A clear pane is bonded inside the hood of an instrument, and from within one sees its cut edge and the glue. A dark frame on the pane's inner face should hide both. The datum is the line across that face where flat turns to curve.

- The pane is 652 mm wide. Its rear edge, bowed at R2014, reaches 308 mm behind the datum; rear corners are R59.
- Ahead of the datum the inner face curves at R143, through 68°, to a straight front edge.
- The bond is 14 mm wide at the sides and rear, and 21 mm at the front. It reaches to the edge of the hood's opening, whose front corners are R20 seen from above, so it is wider in those corners.
- An arm passes 7.5 mm below the flat part, and its tip 6.5 mm inside the curve.
- The frame must follow the curve without pulling off.
- It is wiped with water, and carries no load.
- 200 a year.

A rigid frame would have to be formed to the same curve as the pane, and any mismatch would show as a gap. EPDM sheet, 2 mm thick, bends to R143 by hand. I laser-cut it flat in one piece, lay it over the form used for the pane, and bond it on. No corner has a joint.

The outside follows the pane's edge. The frame is 18 mm wide at the sides and rear: 14 mm to cover the bond and 4 mm more to take up a crooked glue line. At the front it is 25 mm wide, measured along the curve: 21 mm of bond and the same 4 mm more. A strip of 18 mm would leave about 3 mm of the wider bond in sight there. In the front corners the opening is rounded, so the frame's inner corners are rounded too, to R30 in the flat sheet, which keeps the 4 mm there as well. Square corners would show up to 17 mm of bond, measured along the curve, with a strip of 18 mm, and still 10 mm with this one.

The thickness leaves 5.5 mm between the frame and the arm below the flat part, and 4.5 mm in the curve. Laser cutting suits 200 a year, since so large an outline needs no die.

The part in build123d (millimetres):

```python
"""Window trim."""

from math import degrees
from build123d import *

WALL = 4
HOOD_R = 150
HOOD_FLAT = 410
WINDOW_W = 624
WINDOW_REAR = 116
WINDOW_R = 45
WINDOW_BOW_R = 2000
PANE_T, PANE_LAP, PANE_ARC, TRIM_T, TRIM_W = 3, 14, 68, 2, 18
TRIM_FRONT_W, TRIM_FRONT_R = 25, 30  # the front strip along the curve, and its inner corners in the flat sheet
CUT = Mode.SUBTRACT
DOWN = (0, 0, -1)


def fold(start, end, normal, t, *legs, mode=Mode.ADD):
    """Sheet that runs on to the right of the edge start-end of its underside. Each leg: angle toward normal, inside radius, straight length."""
    way = Vector(end) - Vector(start)
    out = way.normalized().cross(Vector(normal))
    here, left = Vector(0, 0), Vector(0, 1)
    with BuildSketch(Plane(start, x_dir=out, z_dir=-way)) as section:
        with BuildLine():
            Line(here, here + left * t)
            for angle, r, length in legs:
                if angle:
                    centre = here + left * (r + t if angle > 0 else -r)
                    for p in (here, here + left * t):
                        ThreePointArc(*[centre + (p - centre).rotate(Axis.Z, angle * f) for f in (0, 0.5, 1)])
                    here, left = centre + (here - centre).rotate(Axis.Z, angle), left.rotate(Axis.Z, angle)
                if length:
                    ahead = here + left.rotate(Axis.Z, -90) * length
                    Line(here, ahead)
                    Line(here + left * t, ahead + left * t)
                    here = ahead
            Line(here, here + left * t)
        make_face()
    extrude(section.sketch, way.length, dir=way, mode=mode)


def window_outline(front, rear, grow=0, front_r=0):
    """From y = front to a rear edge that is bowed outward, and reaches rear in the middle."""
    w, r = WINDOW_W / 2 + grow, WINDOW_BOW_R + grow
    with BuildSketch(mode=Mode.PRIVATE) as plan:
        with BuildLine():
            corner = rear + grow - r + (r * r - w * w) ** 0.5
            Polyline((-w, corner), (-w, front), (w, front), (w, corner))
            ThreePointArc((w, corner), (0, rear + grow), (-w, corner))
        make_face()
        fillet(plan.vertices().group_by(Axis.Y)[-1], WINDOW_R + grow)
        if front_r:
            fillet(plan.vertices().group_by(Axis.Y)[0], front_r)
    return plan.sketch


def draped(t, r, grow, arc, mode=Mode.ADD, z=0):
    """Sheet that follows the hood's top and front, from its outer face z = 0 at the start of the curve; grow widens the window's outline."""
    w = WINDOW_W / 2 + grow
    extrude(Pos(0, 0, z) * window_outline(0, HOOD_FLAT - WINDOW_REAR, grow), t, dir=DOWN, mode=mode)
    fold((w, 0, z), (-w, 0, z), DOWN, t, (arc, r - t, 0), mode=mode)


r = HOOD_R - WALL - PANE_T
front = PANE_ARC - degrees(TRIM_FRONT_W / r)  # where the front strip begins on the curve
with BuildPart() as trim:
    draped(TRIM_T, r, PANE_LAP, PANE_ARC)
    draped(TRIM_T + 2, r + 1, PANE_LAP - TRIM_W, front - degrees(2 * TRIM_FRONT_R / r), CUT, z=1)
    # The front of the opening, with its round corners, is cut from the curve's axis, square to the sheet at the front strip
    extrude(Pos(0, 0, -r) * Rot(front, 0, 0) * window_outline(0, r, PANE_LAP - TRIM_W, TRIM_FRONT_R), r + 1, both=True, mode=CUT)

result = trim.part
```
